Design the upper casing of a benchtop blood centrifuge; 3,000 a year. Datum: spindle axis and bench, front toward −y. It meets the base at height 54 mm on a 270 × 320 mm outline, with screws from below at (0, −186.3, 54), (±118.5, −59, 122) and (±90, 78, 172). Spills must drip into a bowl of 105.3 mm outer radius and 1.5 mm wall, its rim at 176 mm under 4 mm foam. The lid's seal enters a mouth of 106 mm radius at height 198. Hinges screw on at (±45.5, 104) and (±60, 104), height 193.3. A tug at the lid pushes the lock plate up at height 182, with 40 N at (−52, −103.5) and 110 N at (18, −124). The front leans back 23° and shows a 65 × 34 mm display, its glass centred at (0, −148, 126), and seven 13 mm keys, at 11° steps on a 128 mm arc that rises to both sides, the middle one at height 90. A 118 mm wide frame, cemented behind the front, carries both. A rod that frees the lock by hand enters level through a 4 mm hole on the front's centre line, at height 154.5. The lid's 4 × 10 mm lock strip enters at (0, −119). A reed switch screws on under the deck at (45.3, −104.3) and (57.8, −98), height 184.5. The chassis-mounted mains inlet, 31 mm wide and 62 to 114 mm high, stays behind when the casing lifts, on a 44 mm wide steel plate that closes the opening round it from inside. Mould slides travel only level. Surfaces are wiped with ethanol.

The casing surrounds mains wiring and has a shaped front, so I mould it in flame-retardant ABS, with 3 mm walls and 1° of draft.

The mouth is a collar with a skirt below it. The skirt's inner edge, at 103.2 mm radius, lies 0.6 mm inside the bowl's wall, so drips land in the bowl. Its foot at 178.8 mm squeezes the foam by 1.2 mm.

The lock plate bears upward on two 7.5 mm bosses, so a tug at the lid presses on them instead of pulling at screws. The right-hand boss takes 110 N, about 3 MPa.

A level slide can't core holes in a front that leans 23°. The display opening flares by about 25° at top and bottom, from 34 mm high at the glass to about 43 mm at the middle of the casing's face, and so releases. The 14.5 mm key holes are milled afterwards. At the back a 32.5 mm notch runs down to the seam, so the casing lifts past the inlet.

CAD program (FreeCAD, mm):

```python
"""Housing."""

import FreeCAD as App
import Part
from FreeCAD import Vector
from math import cos, radians, sin, tan

WALL = 3
DRAFT = 1
CORNER_R = 1.5
SEAM_Z = 54
DECK_Z = 194
COLLAR_Z = 198
LIP_H, SEAT_Z, SEAT_W = 3, 193.3, 162  # lip at the seam; sunk seat of the hinges
CHAMBER_R, COLLAR_T, SKIRT_R, SKIRT_Z = 106, 2.5, 103.2, 178.8
FOAM_T = 4  # the bowl's rim squeezes it by 30%
STATION_STEP = 15
STATIONS = [  # from front to back: seam r, crease z, ridge r, ridge z, lean of the front, deck r, rake of the base
    (194.5, 71, 192.5, 73.5, 0.39, 131.5, 1.7),
    (192, 71, 189.5, 75, 0.38, 130, 1.55),
    (181.5, 71.5, 173.5, 86, 0.33, 126.5, 1.2),
    (163, 81, 150, 119, 0.23, 123, 0.95),
    (147, 109, 134.5, 158, 0.18, 121.5, 0.8),
    (138.5, 142, 126, 180, 0.15, 121, 0.65),
    (135, 160, 123, 191.5, 0.15, 121, 0.6),
    (137, 165, 124.5, 192.5, 0.15, 123.5, 0.6),
    (144, 166, 132, 192.5, 0.15, 131, 0.7),
    (145, 166, 134.5, 192.5, 0.15, 133.5, 0.7),
    (136, 166, 127.5, 192.5, 0.15, 126.5, 0.7),  # the back
    (127.5, 166, 121.5, 192.5, 0.15, 120.5, 0.7),
    (125, 166, 119.5, 192.5, 0.15, 118.5, 0.7)]
SCOOP, SCOOP_R = Vector(0, -148, 207.5), 26
POSTS = [(0, -186.3, SEAM_Z, 8.5), *[(s * x, y, top, bore) for x, y, top, bore in ((118.5, -59, 122, 8.5), (90, 78, 172, 12)) for s in (1, -1)]]  # x, y, top, bore
INLET = App.Placement(Vector(0, 118, 88), App.Rotation(Vector(-1, 0, 0), Vector(0, 0, 1), Vector(0, 1, 0)))  # on the chassis, so that the housing lifts off it
PANEL = App.Placement(Vector(0, 0, 0), App.Rotation(Vector(1, 0, 0), 90 - 23))
KEY_HOLE_D = 14.5
KEY_ARC, KEY_STEP, KEY_Y = 128, 11, 14
KEYS = [(KEY_ARC * sin(radians(k * KEY_STEP)), KEY_Y + KEY_ARC * (1 - cos(radians(k * KEY_STEP)))) for k in range(-3, 4)]
DISPLAY_W, DISPLAY_H, DISPLAY_Y, DISPLAY_Z, DISPLAY_T = 65, 34, 58.5, 178, 7.5
GLASS_Z = DISPLAY_Z + DISPLAY_T + 0.2
FRAME_SIDE = 59
FRAME_TOP = 82.5
RELEASE_Z, RELEASE_D = 154.5, 4
HINGE_Y = 104
HINGE_PAD_Z = 189
POST_X = 45.5
KNUCKLE_W = 4.5
KNUCKLE_GAP = 7
HINGE_SCREWS = [(s * x, HINGE_Y) for s in (1, -1) for x in (POST_X, 60)]
STRIKER_Y = -119
STRIKER_W = 10
STRIKER_T = 4
REED_ANGLE = 27
REED_SCREWS = [(-7, 3.5), (7, 3.5)]
REED_FLANGE = 3
REED = App.Placement(Vector(0, 0, 0), App.Rotation(Vector(0, 0, 1), REED_ANGLE)) * App.Placement(Vector(0, -117, 181.5), App.Rotation())
LOCK_SCREWS = [(-52, -103.5), (18, -124)]
LOCK_EAR_Z = 182


def both_sides(z, *corners):
    """A closed wire at height z through corners (x, y, radius), mirrored to the left."""
    corners = list(corners) + [(-x, y, radius) for x, y, radius in reversed(corners)]
    points = [Vector(x, y, z) for x, y, _ in corners]
    arcs = []
    for i, corner in enumerate(points):
        radius = corners[i][2]
        before = (points[i - 1] - corner).normalize()
        after = (points[(i + 1) % len(points)] - corner).normalize()
        half = before.getAngle(after) / 2
        middle = (before + after).normalize()
        setback = radius / tan(half)
        arcs.append((corner + before * setback, corner + middle * (radius / sin(half) - radius), corner + after * setback))
    edges = []
    for arc, following in zip(arcs, arcs[1:] + arcs[:1]):
        edges.append(Part.Arc(*arc).toShape())
        edges.append(Part.makeLine(arc[2], following[0]))
    return Part.Wire(edges)


def turned(*corners):
    """A profile (r, z) revolved about z."""
    points = [Vector(0, -r, z) for r, z in corners]
    return Part.Face(Part.makePolygon(points + points[:1])).revolve(Vector(0, 0, 0), Vector(0, 0, 1), 360)


def peg(x, y, d, tip, root, draft=0.5):
    """A boss or cored hole, d across at its tip, that widens toward its root."""
    length = abs(root - tip)
    return Part.makeCone(d / 2, d / 2 + length * tan(radians(draft)), length, Vector(x, y, tip), Vector(0, 0, root - tip))


def block(x, y, width, depth, tip, root, draft=DRAFT):
    """The same for a rib or slot."""
    grow = 2 * abs(root - tip) * tan(radians(draft))
    wires = []
    for z, g in ((tip, 0), (root, grow)):
        w, d = (width + g) / 2, (depth + g) / 2
        points = [Vector(x - w, y - d, z), Vector(x + w, y - d, z), Vector(x + w, y + d, z), Vector(x - w, y + d, z)]
        wires.append(Part.makePolygon(points + points[:1]))
    return Part.makeLoft(wires, True, True)


def ring(rows):
    """A closed curve round the body through one (r, z) for each station, mirrored to the left."""
    half = [Vector(r * sin(radians(k * STATION_STEP)), -r * cos(radians(k * STATION_STEP)), z) for k, (r, z) in enumerate(rows)]
    points = [Vector(-p.x, p.y, p.z) for p in half[:0:-1]] + half
    across = Vector(-rows[-1][0] * radians(STATION_STEP), 0, 0)
    count = len(points)
    # a cubic spline that passes point i at knot i; the poles settle within a few rounds
    poles = [points[0], points[0] + across * (1 / 3), *points[1:-1], points[-1] - across * (1 / 3), points[-1]]
    for _ in range(40):
        for i in range(1, count - 1):
            a = 1 / 4 if i == 1 else 1 / 6
            c = 1 / 4 if i == count - 2 else 1 / 6
            poles[i + 1] = (points[i] - poles[i] * a - poles[i + 2] * c) * (1 / (1 - a - c))
    curve = Part.BSplineCurve()
    curve.buildFromPolesMultsKnots(poles, [4] + [1] * (count - 2) + [4], [float(i) for i in range(count)], False, 3)
    return Part.Wire(curve.toShape())


def seam(inset, z):
    return ring([(s[0] - inset, z) for s in STATIONS])


def skin(*bands):
    """A solid from bands of rings: smooth within a band, creased between bands."""
    faces = [face for band in bands for face in Part.makeLoft(list(band), False, False, False, 8).Faces]
    shell = Part.Compound([Part.Face(bands[0][0]), *faces, Part.Face(bands[-1][-1])])
    shell.sewShape()
    solid = Part.Solid(shell.Shells[0])
    if not solid.isValid():
        solid.fix(1e-7, 1e-7, 1e-3)
    return solid


def flanks(inset, foot_z):
    """The housing's bands: upright wall, swept shoulder and flared front."""
    def front(t):
        rows = []
        for _, _, ridge_r, ridge_z, lean, deck_r, _ in STATIONS:
            ridge_z = min(ridge_z, DECK_Z - 1.3 * inset)  # inside, the small step under the deck's edge is smoothed out
            high = DECK_Z - ridge_z
            r = deck_r + high * lean * (1 - t) + (ridge_r - deck_r - high * lean) * (1 - t) ** 7
            rows.append((r - inset * (0.85 - 0.4 * lean), ridge_z + high * t - inset))
        return ring(rows)

    foot = seam(inset, foot_z)
    crease = ring([(r - inset - (z - SEAM_Z) * tan(radians(DRAFT)), z - inset) for r, z, *_ in STATIONS])
    flare = [front(t) for t in (0, 0.08, 0.2, 0.35, 0.5, 0.7, 0.85, 1)]
    return [foot, crease], [crease, flare[0]], flare


def hull(inset=0):
    return skin(*flanks(inset, SEAM_Z - inset))


def rear_openings():
    """The vents, and a notch for the inlet that is open to the seam"""
    openings = [block(0, -6, 32.5, 65, -4, 10)]
    openings += [block(s * x, 10, 3, 50, -12, 14) for x in range(26, 62, 7) for s in (1, -1)]
    return [opening.transformed(INLET.toMatrix()) for opening in openings]


def reveal():
    """The display's window, which opens wide enough for a level slide."""
    wires = []
    for z, width, height, corner in ((GLASS_Z, DISPLAY_W, DISPLAY_H, 1), (GLASS_Z + 13, DISPLAY_W + 4, DISPLAY_H + 12, 4)):
        wires.append(both_sides(z, (width / 2, DISPLAY_Y - height / 2, corner), (width / 2, DISPLAY_Y + height / 2, corner)))
    return Part.makeLoft(wires, True, True)


def front_openings():
    """The window, and the hole for a release rod."""
    release = App.Placement(Vector(0, -146, RELEASE_Z), App.Rotation(Vector(1, 0, 0), 90))
    return [reveal().transformed(PANEL.toMatrix()), peg(0, 0, RELEASE_D, -8, 12).transformed(release.toMatrix())]


def frame_room(play=0):
    """The panel frame's outline, drawn through the front."""
    side, top = FRAME_SIDE + play, FRAME_TOP + play
    wire = both_sides(150, (32.5, 32, 3), (32.5, 1, 2), (39.8, 1, 2), (39.8, 33, 4), (side, 42, 3), (side, 53, 3), (44, top, 4))
    return Part.Face(wire).extrude(Vector(0, 0, 60))


def spots(frame, points):
    places = [frame.multVec(Vector(x, y, 0)) for x, y in points]
    return [(p.x, p.y) for p in places]


milled = True

# bosses
bosses = [peg(x, y, 7, top, DECK_Z) for x, y, top, _ in POSTS]
bosses += [peg(x, y, 7.5, LOCK_EAR_Z, DECK_Z) for x, y in LOCK_SCREWS]
bosses += [peg(x, y, 6.2, REED_FLANGE, 12).transformed(REED.toMatrix()) for x, y in REED_SCREWS]
# ribs that locate the panel frame at its top and sides
bosses += [block(s * x, -143.5, 2, 9, low, low + 22, 0.5) for x, low in ((30, 146), (FRAME_SIDE + 1.2, 107)) for s in (1, -1)]
inside = bosses[0].multiFuse(bosses[1:])
inside = inside.cut(frame_room(0.1).transformed(PANEL.toMatrix()))
pads = [peg(x, y, 12, HINGE_PAD_Z, DECK_Z) for x, y in HINGE_SCREWS]
inside = inside.multiFuse(pads + [Part.makeSphere(SCOOP_R + COLLAR_T, SCOOP)])
inside = inside.common(hull(WALL / 2))

outward, inward = flanks(0, SEAM_Z), flanks(WALL, SEAM_Z + LIP_H)
rebate = [outward[0][0], seam(WALL / 2, SEAM_Z), seam(WALL / 2 + 0.05, SEAM_Z + LIP_H), inward[0][0]]
# chamber mouth: a collar above the deck and a skirt that drips into the bowl
outer = CHAMBER_R + COLLAR_T
mouth = turned((0, SKIRT_Z), (SKIRT_R + FOAM_T - 0.2, SKIRT_Z), (outer, DECK_Z - 2), (outer - 0.2, COLLAR_Z - 0.5), (outer - 0.7, COLLAR_Z), (0, COLLAR_Z))

seat = block(0, 100, SEAT_W, 70, SEAT_Z, COLLAR_Z - 1).cut(mouth)
seat = seat.makeFillet(CORNER_R, [e for e in seat.Edges if isinstance(e.Curve, Part.Circle) and abs(e.CenterOfMass.z - SEAT_Z) < 0.01])
# room for the hinges' knuckles, level with the seat
knuckles = [block(s * POST_X, 100, KNUCKLE_GAP + 2 * KNUCKLE_W + 2, 24, SEAT_Z, COLLAR_Z + 1) for s in (1, -1)]
seat = seat.multiFuse(knuckles).removeSplitter()

housing = skin(*[band[::-1] for band in outward[::-1]], *zip(rebate, rebate[1:]), *inward)
for corner in (inward[-1][0], inward[-1][-1]):  # inside the shoulder's ridge and the deck's edge
    foremost = Part.Vertex(corner.Edges[0].valueAt(len(STATIONS) - 1))
    edge = min(housing.Edges, key=lambda e: e.distToShape(foremost)[0])
    housing = housing.makeFillet(CORNER_R, [edge])
housing = housing.fuse(mouth)
# where the mouth meets the deck, above and below
rims = [e for e in housing.Edges if isinstance(e.Curve, Part.Circle)
        and min(abs(e.CenterOfMass.z - z) for z in (DECK_Z, DECK_Z - WALL)) < 0.01]
housing = housing.makeFillet(CORNER_R, rims)
housing = housing.fuse(inside)
housing = housing.cut(seat)
housing = housing.cut(turned((0, SKIRT_Z), (SKIRT_R, SKIRT_Z), (CHAMBER_R, COLLAR_Z), (0, COLLAR_Z)))
housing = housing.cut([peg(x, y, 3.4, HINGE_PAD_Z, COLLAR_Z) for x, y in HINGE_SCREWS])
# finger scoop, and a slot that narrows to centre the striker
housing = housing.cut(Part.makeSphere(SCOOP_R, SCOOP))
housing = housing.cut(block(0, STRIKER_Y, STRIKER_T + 0.8, STRIKER_W + 2, DECK_Z - WALL - 1.5, COLLAR_Z, 9))
housing = housing.cut(front_openings())
room = hull(WALL - 0.2)
housing = housing.cut([peg(x, y, 2.4, top + 40, top, 0.3).common(room) for x, y, top, _ in POSTS])
housing = housing.cut([peg(x, y, 2.2, DECK_Z - 0.7 * WALL, LOCK_EAR_Z) for x, y in LOCK_SCREWS + spots(REED, REED_SCREWS)])
housing = housing.cut(rear_openings())
if milled:  # the keys lean, and a level slide can't core their holes
    housing = housing.cut([Part.makeCylinder(KEY_HOLE_D / 2, 70, Vector(x, y, 150)).transformed(PANEL.toMatrix()) for x, y in KEYS])

result = housing
Part.show(result)
```
